Please draw the upper half of a toy snake's neck, the link between head and first body ring. Datum: the floor, and the head's upright hinge axis, x aft.

The ring's hinge is at x 30, and both swing 16° each way. Head and ring have 2.5 mm holes in their roofs on these axes. Their roofs are inside at z 23.9 and 23.6, outside at about 25. Inside, at the hinge, the head is 19 mm wide and the ring 16.6. The head's gearbox reaches back to x -2.5. The head's rear edge is at x 3 on the spine and runs forward to x 2.5 at the flanks, the ring's front edge is square at x 27, and their skins there are about 21 and 21.7 mm wide. The joints must show no open gap in a bend.

The lower half is glued on at z 12. Its four locating ribs stand 1 mm above that, at x 10 and 20, with outer faces at y ±8.9 and ±9.1.

A child may pinch the neck with 50 N. Scaled skin, 200,000 a year.

With plugs narrower than the middle at both ends, a closed neck would trap its core. As an open half it lifts straight off, so a two-plate mould in ABS is enough.

At each end a skirt reaches into the neighbour and fills the gap when the joint bends. It carries a 2.3 mm peg on the hinge axis, which turns in the 2.5 mm hole and ends just below the skin. The pegs have a 0.15 mm chamfer.

The outer skin starts 0.46 mm from each neighbour's edge on the spine: 0.3 mm, and 0.16 mm for the shoulder's draft. From there its shoulders run back at a slope, so at 16° they meet the edge along the flank and act as the stop. The skirts' flanks are cut back, and inside the head they never swing ahead of the skirt's tip.

The skin is 1.4 mm thick and the skirts 1.25 mm. The inner wall passes about 0.2 mm outside the lower half's ribs at the seam and 0.13 mm at their tips, which leaves room for glue. The scales are low facets that draw upward, and fade toward the seam.

The part in FreeCAD (millimetres):

```python
"""Neck top."""

import math
import FreeCAD as App
import Part
from FreeCAD import Vector

WALL, DRAFT = 1.4, 0.7
SLOPE = math.tan(math.radians(DRAFT))
MID = 12.0  # height of the widest line
LEAN = 0.04  # sets the draft of the flanks at that line, which is about 0.06 on the upper half
NECK_SPAN = 30.0
STATIONS = [0, NECK_SPAN]
SWING = 16.0  # of each hinge, either way: the body bends to a radius of 49
GIRTH = [(-5, 10.4, 3.5, 25), (30, 10.9, 3.4, 25), (49, 11.6, 3.2, 25.5), (76, 12.6, 3, 26.6), (103, 13.1, 3, 27.5), (143, 13.3, 3, 27.8),
         (184, 12.9, 3, 27.2), (211, 12.1, 3, 25.6), (238, 10.6, 3, 23.2), (265, 9.1, 3.2, 21), (285, 8.2, 3.5, 19.9)]
BACK_FULL = 0.0  # 0 is an ellipse, 1 nearly square
LAP, GAP, RAKE = 3.0, 0.3, 0.05  # socket edge behind its hinge, gap on the spine before draft, slope at which the edge is cut back
SKIRT_LEAD, SKIRT_WALL, SKIRT_PLAY, SKIRT_SWAY, SKIRT_RAKE = 2.2, 1.25, 0.15, 1.45, 0.22
PEG_D = 2.3
PEG_SUNK = 0.05
PEG_EDGE = 0.15
SWING_RAKE = math.tan(math.radians(SWING))
SCALE_COLUMNS = 17
SCALE_KEEL = 0.25
SCALE_SUNK = 0.025
SCALE_FILL = 0.95


def blend(rows, s, keys=None):
    """The row at s, on curves that pass through the given rows without overshooting them."""
    keys = keys or [row[0] for row in rows]
    k = max(i for i in range(len(rows) - 1) if i == 0 or keys[i] <= s)
    step = keys[k + 1] - keys[k]
    t, out = (s - keys[k]) / step, []
    for column in zip(*rows):
        rates = [(column[i + 1] - column[i]) / (keys[i + 1] - keys[i]) for i in range(len(rows) - 1)]
        slopes = [rates[0], *(2 * p * q / (p + q) if p * q > 0 else 0 for p, q in zip(rates, rates[1:])), rates[-1]]
        out.append((1 - t) ** 2 * ((1 + 2 * t) * column[k] + t * step * slopes[k]) + t * t * ((3 - 2 * t) * column[k + 1] + (t - 1) * step * slopes[k + 1]))
    return out


def arch(x, half, back, mid=MID):
    """Half a section: from one flank at height mid, over the back, to the other flank."""
    rise, knee = back - mid, 0.63 + 0.27 * BACK_FULL
    side = [(half, mid), (half - min(LEAN * abs(rise), 0.2 * half), mid + rise * knee), (half * (0.63 + 0.4 * BACK_FULL), mid + rise * (1.6 - knee / 2))]
    curve = Part.BezierCurve()
    curve.setPoles([Vector(x, y, z) for y, z in side] + [Vector(x, -y, z) for y, z in reversed(side)])
    return curve


def section(x, half, back, mid=MID):
    """The body's outline across X, above mid."""
    chord = Part.makeLine(Vector(x, -half, mid), Vector(x, half, mid))
    return Part.Wire([arch(x, half, back, mid).toShape(), chord])


def tube(start, end, mid=MID):
    """A straight loft between two rows of x, half width and back."""
    return Part.makeLoft([section(*start, mid), section(*end, mid)], True, True)


def beyond_vee(x, rake, way, side=0):
    """All that lies aft (way 1) or ahead (way -1) of a V across the body, whose arms run aft by rake. On a half shell's side it has draft."""
    outline = [(x + 20 * rake, -20), (x, 0), (x + 20 * rake, 20), (x + way * 80, 20), (x + way * 80, -20)]
    up = Vector(-way * side * SLOPE, 0, 1)
    points = [Vector(u, v, MID) - up * 25 for u, v in outline]
    return Part.Face(Part.makePolygon(points + points[:1])).extrude(up * 50)


def scales(front, rear, columns, rows, span):
    """The keeled scales of the skin between two arches, which lie in staggered rows over the share of its length that span gives at each y.
    They fade toward the mould's parting line"""

    def position(along, across):
        a, b = front.value(across), rear.value(across)
        return a + (b - a) * along

    def outward(along, across):
        a, da = front.getD1(across)
        b, db = rear.getD1(across)
        return (da + (db - da) * along).cross(b - a).normalize()

    girdle = [position(0.5, k / 12) for k in range(13)]
    run = [0]
    for a, b in zip(girdle, girdle[1:]):
        run.append(run[-1] + (b - a).Length)

    def spot(i, j):
        across, y = blend([(k / 12, p.y) for k, p in enumerate(girdle)], run[-1] * j / (2 * columns), run)
        start, end = span(y)
        return start + (end - start) * i / (2 * rows), across

    out = []
    for i in range(1, 2 * rows):
        for j in range(1 + i % 2, 2 * columns, 2):
            normal = outward(*spot(i, j))
            corners = [position(*spot(i + di * SCALE_FILL, j + dj * SCALE_FILL)) - normal * SCALE_SUNK for di, dj in ((-1, 0), (0, -1), (1, 0), (0, 1))]
            if (position(*spot(i, j)) - (corners[0] + corners[2]) * 0.5).dot(normal) < 0:  # hollow
                continue
            middle, size = (corners[1] + corners[3]) * 0.5, min((corners[1] - corners[3]).Length, (corners[0] - corners[2]).Length) / 2
            keel = middle + (max(corners[::2], key=lambda p: p.x) - middle) * 0.2
            for share in (1, 0.65):
                top = keel + normal * (SCALE_KEEL * size * share)
                facets = [(a, b, top) for a, b in zip(corners, corners[1:] + corners[:1])]
                ways = [(b - a).cross(c - a).normalize() for a, b, c in facets]
                if all(w.z * w.dot(normal) > SLOPE for w in ways):
                    # the underside lies within the wall
                    facets += [(corners[0], corners[3], corners[1]), (corners[1], corners[3], corners[2])]
                    faces = [Part.Face(Part.makePolygon([a, b, c, a])) for a, b, c in facets]
                    out.append(Part.makeSolid(Part.Shell(faces)))
                    break
    return out


def girth(hinge, x=0.0, inset=0.0):
    """Half width and back at x behind a hinge, drawn in by inset."""
    _, half, _, back = blend(GIRTH, STATIONS[hinge] + x)
    return half - inset, back - inset


def edge_rake(way):
    """The rake of a socket's edge. The first ring's front socket (way -1) is square."""
    return RAKE if way > 0 else 0.0


def shoulder_rake(hinge, way=1):
    """The rake at which a plug's shoulder meets the socket's edge at full swing."""
    half, turn = girth(hinge, way * LAP)[0], math.radians(SWING)
    edge = LAP - half * edge_rake(way)
    return (edge * math.cos(turn) + half * math.sin(turn) - LAP - GAP) / (half * math.cos(turn) - edge * math.sin(turn))


def socket(hinge, x=0.0, way=1):
    """The bore that takes the next segment's skirt, at x behind the hinge; it widens aft for its core."""
    return girth(hinge, way * LAP, WALL + (way * LAP - x) * SLOPE * (way > 0))


def skirt(hinge, inset=0.0, way=1):
    """The outline of the skirt that turns inside that bore."""
    half, back = socket(hinge, 0, way)
    return half - SKIRT_PLAY - SKIRT_SWAY - inset, back - SKIRT_PLAY - inset


def peg(hinge, way):
    """A hinge peg on top of the skirt, which is hooked in first."""
    root = skirt(hinge, SKIRT_WALL / 2, way)[1]
    tip = girth(hinge, 0, PEG_SUNK)[1]
    stud = Part.makeCylinder(PEG_D / 2, tip - root, Vector(0, 0, root))
    return stud.makeChamfer(PEG_EDGE, [e for e in stud.Edges if e.CenterOfMass.z > tip - 0.01])


def plug(hinge, way=1):
    """The skirt and its peg, about the hinge. Inside the short first ring the skirt's flanks are cut back, and inside the head so far that they never swing ahead of its tip."""
    spigot = tube((-way * SKIRT_LEAD, *skirt(hinge, 0, way)), (way * (LAP + 4), *skirt(hinge, 0, way)), MID + 0.1)
    spigot = spigot.cut(beyond_vee(-way * (SKIRT_LEAD - 0.1), way * (SKIRT_RAKE if hinge else SWING_RAKE), -way))
    return spigot.fuse(peg(hinge, way))


def skirt_room(hinge, past, way=1):
    """The room inside a half skirt."""
    return tube((-way * (SKIRT_LEAD + 4), *skirt(hinge, SKIRT_WALL, way)), (way * (LAP + 5.5), *skirt(hinge, SKIRT_WALL, way)), MID - past)


def neck_body(inset=0.0, past=0.0):
    """The upper half of the neck between its shoulders, drawn in by inset and reaching past the seam."""
    body = tube((LAP, *girth(0, LAP, inset)), (NECK_SPAN - LAP, *girth(1, -LAP, inset)), MID - past)
    body = body.cut(beyond_vee(LAP + GAP + inset, shoulder_rake(0), -1, 1))
    return body.cut(beyond_vee(NECK_SPAN - LAP - GAP - inset, -shoulder_rake(1, -1), 1, 1))


def neck_room(past=0.5):
    room = neck_body(WALL, past)
    room = room.fuse(skirt_room(0, past + 0.1))
    return room.fuse(skirt_room(1, past + 0.1, -1).translated(Vector(NECK_SPAN, 0, 0)))


def span(y):
    length = NECK_SPAN - 2 * LAP
    return (0.6 + abs(y) * shoulder_rake(0)) / length, 1 - (0.6 + abs(y) * shoulder_rake(1, -1)) / length


neck = neck_body()
neck = neck.fuse(plug(0))
neck = neck.fuse(plug(1, -1).translated(Vector(NECK_SPAN, 0, 0)))
neck = neck.cut(neck_room())

front = arch(LAP, *girth(0, LAP))
rear = arch(NECK_SPAN - LAP, *girth(1, -LAP))
result = neck.multiFuse(scales(front, rear, SCALE_COLUMNS - 2, 7, span))
Part.show(result)
```
